- Holds the stator and front shaft bearing of a robot joint's motor true to its gear. 180 a year.
- Heights are from the floor of the recess in the gear's rear, on which the part stands.
- Gear: a recess 81.02 mm across and 3 deep, and a face O-ring, 66.5 × 1.5.
- Bearing: 25 × 37 × 7, at height 1 to 8; thrust about 160 N.
- Stator: laminations 69 mm across at 8 to 38.5, bonded. Its front winding reaches down to height 5, between radii 22 and 33.
- Leads: leave sideways at 26° in a bush 8 wide and 8.5 deep, which the end plate closes.
- End plate: lies at height 44, with a 69 mm pilot 3 long.
- Three M3 screws run from end plate to gear on a 75 mm circle, at 60°, 180° and 300°. Three more, at 0°, 120° and 240°, reach 4.5 mm below the plate.
- Reaction torque 2.4 N m; heat about 8 W.

The rotor runs in a small air gap, so bearing and stator must share one axis. I turn both seats in one chucking, from 6061-T6, which also leads the stator's heat outward.

The front winding and the bearing overlap by 3 mm of height. A ring pocket takes the winding, from 21 to 33.5 mm in radius and 4 mm deep. It leaves a 2.5 mm wall round the bearing, 1 mm of air under the winding and a 4 mm floor. Without the pocket the winding would run into the floor.

The bearing is pressed in, 0.003 mm a side, against a 1 mm lip. The thrust shears that lip at its root by only 160 / (π × 37 × 1) = 1.4 MPa.

The 81 mm outside fits the gear's recess, so no separate spigot is needed. The wall round the stator is 6 mm, and the 3.4 mm screw holes leave 1.3 mm on both sides. The through holes are 44 mm deep and are drilled from both ends. A notch in the rim takes the leads' bush.

CAD program (build123d, mm):

```python
"""Large motor casing. The floor of the gear's recess, height 0 in the brief, is at z = 44."""

import math
from collections import namedtuple
from types import SimpleNamespace as Sizes
from build123d import *

HEAVY = dict(radial=12, screw=(4, 10), socket=9, seat=5.7, floor=-6.5)
BOND = 0.02
OUTER_PRESS = 0.003
EDGE = 0.4  # lead-in chamfers
LARGE = Sizes(
    name="Large", r=55, flare=0.025, wall=4, branch_z=66, cut_z=103, slant=24, blend=6, **HEAVY,
    cap_top=148, cap_slope=4, cap_flat=23, cap_shift=-12, post_r=49.5, posts=(0, 139, 221), disc=0,
    gear_r=42, flange_r=50, flange=(8.5, 14.5), ring_end=28.5, bolt=4, bolt_len=14, bolt_r=46, bolts=8,
    race_r=28, race_end=19, spline_r=32, spline=(33, 43), gear_end=44, seal=(22, 28, 4), pilot_r=12, out_bolt=5, out_len=14, out_r=21, out_bolts=8,
    casing_r=40.5, tie_r=37.5, tie_len=55, stator_r=34.5, gap_r=21.5, bearing=(25, 37, 7), bore_r=9, flat=11.2,
    nest=4, casing_end=88, plate_end=93, brake_end=107, cup_r=33, carrier_len=35, oring=(66.5, 1.5),
    board="Drive board", board_r=38, port=(27, -15.5), drop_x=46.5, motor_plug="Motor plug", motor_r=34.5, motor_pins=(4, -4.5, 1.9),
    ratio=160, rated=108, peak=200, volts_watts="48 V 480 W, 0.95 N m, 2.4 N m peak, 4800 rpm", gear="size 25", brake="1.25 N m 6 W")
LEAD_ANGLE = 26
LEAD_NOTCH = (8, 8.5)
BEARING_HUB = 2.5  # wall round a shaft bearing that stands inside an end winding
READ_GAP = 0.4  # between each read head and its encoder ring
MOTOR_RING_T = 4
OUTPUT_HEAD = Sizes(angle=270, span=(13, 24), width=15, plate=1.2, height=2.2, screws=[(21.5, -4.5), (21.5, 4.5)])  # the read head at the output's encoder ring
CARRIER_GAP, CARRIER_FLOOR = 5.5, 6
TIES, CARRIER_TIES = (60, 180, 300), (0, 120, 240)
PILLAR = 8
CLEAR = {2: 2.4, 3: 3.4, 4: 4.5, 5: 5.5, 6: 6.6, 8: 9}
UP, DOWN = (0, 0, 1), (0, 0, -1)


def tan(degrees):
    return math.tan(math.radians(degrees))


def polar(r, degrees, z=0.0):
    return Vector(r * math.cos(math.radians(degrees)), r * math.sin(math.radians(degrees)), z)


def eased(points):
    """An outline in which each corner that has a third number is chamfered by it."""
    out = []
    for k, (a, b, *chamfer_size) in enumerate(points):
        for other in (points[k - 1], points[(k + 1) % len(points)]) if chamfer_size else ():
            share = chamfer_size[0] / math.dist((a, b), other[:2])
            out.append((a + (other[0] - a) * share, b + (other[1] - b) * share))
        if not chamfer_size:
            out.append((a, b))
    return out


def section(points):
    """The half section (radius, z) of a round piece."""
    return Face(Wire.make_polygon([(r, 0, z) for r, z in eased(points)]))


def sleeve(bore, r, z0, z1, edge=0):
    return [(*corner, edge) if edge else corner for corner in ((bore, z0), (r, z0), (r, z1), (bore, z1))]


Drilling = namedtuple("Drilling", "at along d depth tap counter ream flat pitch", defaults=(None, None, None, False, None))


def clearance(at, along, size, thickness, counter=None):
    return Drilling(Vector(at), Vector(along), CLEAR[size], thickness + 0.5, counter=counter)


def drill(holes):
    """Takes the holes out of the piece that is being built."""
    tools = []
    for hole in holes:
        steps = [step for step in (hole.counter, hole.tap, hole.ream) if step] + [(hole.d, hole.depth)]
        outline, start = [(0, 0)], 0
        for d, depth in steps:
            outline += [(d / 2, start), (d / 2, depth)]
            start = depth
        outline.append((0, hole.depth + (0 if hole.flat else hole.d / 2 / tan(59))))
        tools.append(Plane(hole.at, z_dir=hole.along) * Solid.revolve(section(outline), 360, Axis.Z))
    add(tools, mode=Mode.SUBTRACT)


def turned(outline, holes=(), cuts=()):
    with BuildPart() as piece:
        revolve(section(outline), Axis.Z)
        if cuts:
            add(cuts, mode=Mode.SUBTRACT)
        if holes:
            drill(holes)
    return piece.part


def stack(j):
    """Places along the cartridge that follow from its sizes."""
    width, floor = j.bearing[2], j.brake_end + CARRIER_GAP
    top, shaft_end = floor + CARRIER_FLOOR, floor - 2 * READ_GAP
    return Sizes(nose=j.race_end + 3, nose_r=j.seal[0] / 2, seal=j.race_end + 3.5, front=j.gear_end + 1, wall=j.gear_end + 1 + width, stator=(j.gear_end + 2 + width - j.nest, j.casing_end - 1.5), rear=j.casing_end - j.nest,
                 shaft_r=j.bearing[0] / 2, seat_r=j.bearing[0] / 2 - 0.5, rotor_r=j.bearing[0] / 2 + 1, rotor=(j.gear_end + 6 + width - j.nest, j.casing_end - 5), motor_ring=shaft_end - MOTOR_RING_T, shaft_end=shaft_end,
                 floor=floor, top=top, output_ring=top + OUTPUT_HEAD.height + READ_GAP, tube_end=top + PILLAR + 3, board=top + PILLAR, lead=j.casing_end - LEAD_NOTCH[1] / 2, boss_r=j.bearing[1] / 2 + 3,
                 hub_r=j.bearing[1] / 2 + BEARING_HUB)


RingPocket = namedtuple("RingPocket", "inner outer mouth floor")


def pocket_cuts(pockets):
    return [Solid.revolve(section(sleeve(*pocket)), 360, Axis.Z) for pocket in pockets]


def casing_outline(j):
    s, seat = stack(j), j.bearing[1] / 2 - OUTER_PRESS
    return [(seat - 1.5, j.gear_end), (j.casing_r, j.gear_end, EDGE), (j.casing_r, j.casing_end, EDGE), (j.stator_r + BOND, j.casing_end, EDGE), (j.stator_r + BOND, s.stator[0] + 3),
            (j.stator_r - 1, s.stator[0] + 3), (j.stator_r - 1, s.wall), (seat, s.wall, EDGE), (seat, s.front), (seat - 1.5, s.front)]


def casing_pockets(j):
    s = stack(j)
    return [RingPocket(s.hub_r, j.stator_r - 1, s.wall, s.wall - j.nest)] if j.nest else []


def casing_holes(j):
    """For the tie screws, and room for the tips of the carrier's screws."""
    half, tip = (j.casing_end - j.gear_end) / 2, stack(j).top - j.carrier_len
    return ([clearance(polar(j.tie_r, a, z), way, 3, half) for a in TIES for z, way in ((j.casing_end, DOWN), (j.gear_end, UP))]
            + [clearance(polar(j.tie_r, a, j.casing_end), DOWN, 3, j.casing_end - tip + 0.5) for a in CARRIER_TIES])


def lead_outlet(j):
    """The middle of the notch for the motor's leads, just outside the casing; z points outward."""
    return Rot(0, 0, LEAD_ANGLE) * Plane.YZ.offset(j.casing_r + 0.5).location * Pos(0, stack(j).lead)


j = LARGE

notch = lead_outlet(j) * Pos(0, 0.5) * Box(LEAD_NOTCH[0], LEAD_NOTCH[1] + 1, j.casing_r - j.stator_r + 2, align=(Align.CENTER, Align.CENTER, Align.MAX))

result = turned(casing_outline(j), casing_holes(j), [notch, *pocket_cuts(casing_pockets(j))])
```
